- Carries a sprung wiper round a printed wafer, and insulates it from the metal shaft.
- Datum: shaft axis; wafer's printed face z = 0.
- Shaft tail: 1.7 mm round, with a flat 0.45 mm from the axis on the +x side. No backlash, as two of these must track together.
- Wiper: 0.08 mm strip, back face at z 0.9; holes 0.7 mm at (0.8, 3.0) and (-0.4, -3.05); open round the axis to a radius of 1.6 mm. It must be fixed for life.
- Wafer: 0.4 mm thick, hole 3.4 mm.
- Axial seats: shaft shoulder at z 1.6; the next rotor's top at z -0.9.
- Housing pocket: 7.9 mm across.
- Torque: contact friction, about 0.2 mN·m.
- -20 to 70 °C, 10,000 cycles; 4,000,000 a year.

The torque is tiny, so a plastic moulding will do, and it insulates as well. PA6 is tough enough for a press fit and for studs that are formed over with heat.

The disc is 7.4 mm across and 0.7 thick, filling the height from wiper to shaft shoulder. Below it a 3 mm hub passes through the wiper with 0.1 mm to spare all round, then through the wafer with 0.2 mm, and reaches the next rotor. The whole is 2.5 mm tall, so the stacked rotors set each other's height.

The bore is 1.76 mm, an easy fit on the tail. Two ribs and the flat each overlap the tail by 0.04 mm. They crush as the rotor is pressed on and take out the backlash.

Two 0.6 mm studs pass through the wiper and are staked to heads 1.2 mm across. Their uneven places let the wiper fit one way only. A flat on the rim, 3.2 mm from the axis, keeps the gate's scar away from the pocket wall. Bore, hub and studs all lie along the mould's pull.

CAD program (FreeCAD, mm):

```python
"""Rotor. z = 0 is the face that carries the wiper, 0.9 mm above the wafer's printed face."""

import math

import FreeCAD as App
import Part
from FreeCAD import Vector

GANG = 2.5
DRAFT = 0.5
TAIL_D = 1.7
TAIL_FLAT = 0.45
ROTOR_D = 7.4
ROTOR_T = 0.7
GATE_FLAT = 3.2
HUB_D = 3
TAIL_PLAY = 0.06
CRUSH, CRUSH_W, CRUSH_ANGLES = 0.08, 30, (130, 230)  # two ribs and the flat grip the tail, so that there is no backlash
STUDS = [(-3, 0.8), (3.05, -0.4)]  # one behind the root of each pair of wiper fingers; uneven, so that the wiper fits one way round
STUD_D = 0.6
STAKE_D = 1.2
STAKE_H = 0.25
WIPER_T = 0.08
WIPER_TURN = -90  # puts the wiper's contact with the track on the +x side, in line with the slot in the shaft's knob end


def polar(radius, angle):
    """Point at an angle in degrees from +x."""
    return Vector(radius * math.cos(math.radians(angle)), radius * math.sin(math.radians(angle)), 0)


def arc(radius, start, end):
    """Arc about the origin between two angles in degrees."""
    return Part.Arc(polar(radius, start), polar(radius, (start + end) / 2), polar(radius, end)).toShape()


def tail_hole():
    """Outline of the tail's hole, with its flat and crush ribs."""
    outer = (TAIL_D + TAIL_PLAY) / 2
    inner = (TAIL_D - CRUSH) / 2
    start = math.degrees(math.acos((TAIL_FLAT - CRUSH / 2) / outer))
    edges = []
    angle = start
    for rib in CRUSH_ANGLES:
        a, b = rib - CRUSH_W / 2, rib + CRUSH_W / 2
        edges += [
            arc(outer, angle, a),
            Part.LineSegment(polar(outer, a), polar(inner, a)).toShape(),
            arc(inner, a, b),
            Part.LineSegment(polar(inner, b), polar(outer, b)).toShape(),
        ]
        angle = b
    end = 360 - start
    edges.append(arc(outer, angle, end))
    edges.append(Part.LineSegment(polar(outer, end), polar(outer, start)).toShape())
    return Part.Wire(edges)


def pegs(diameter, height, z):
    """Cylinders at the studs' places, from z down."""
    turn = App.Rotation(Vector(0, 0, 1), WIPER_TURN)
    return [
        Part.makeCylinder(diameter / 2, height, turn.multVec(Vector(x, y, 0)) + Vector(0, 0, z - height))
        for x, y in STUDS
    ]


staked = True

slope = math.tan(math.radians(DRAFT))
disc = Part.makeCone(ROTOR_D / 2, ROTOR_D / 2 - ROTOR_T * slope, ROTOR_T)
gate = Part.makePolygon([
    Vector(-ROTOR_D, -ROTOR_D, 0),
    Vector(GATE_FLAT, -ROTOR_D, 0),
    Vector(GATE_FLAT - ROTOR_T * slope, -ROTOR_D, ROTOR_T),
    Vector(-ROTOR_D, -ROTOR_D, ROTOR_T),
    Vector(-ROTOR_D, -ROTOR_D, 0),
])
disc = disc.common(Part.Face(gate).extrude(Vector(0, 2 * ROTOR_D, 0)))  # keeps the gate's scar off the housing

# the hub passes through the wafer; the front one stands on the rear rotor
hub_h = GANG - ROTOR_T
hub = Part.makeCone(HUB_D / 2 - hub_h * slope, HUB_D / 2, hub_h, Vector(0, 0, -hub_h))
hole = Part.Face(tail_hole()).extrude(Vector(0, 0, 2 * GANG))
hole.translate(Vector(0, 0, -GANG))
disc = disc.fuse(hub).cut(hole)

stud_h = WIPER_T + (0 if staked else STAKE_H * (STAKE_D / STUD_D) ** 2)
studs = pegs(STUD_D, stud_h, 0)
if staked:
    studs += pegs(STAKE_D, STAKE_H, -WIPER_T)
disc = disc.multiFuse(studs)

result = disc.removeSplitter()
Part.show(result)
```
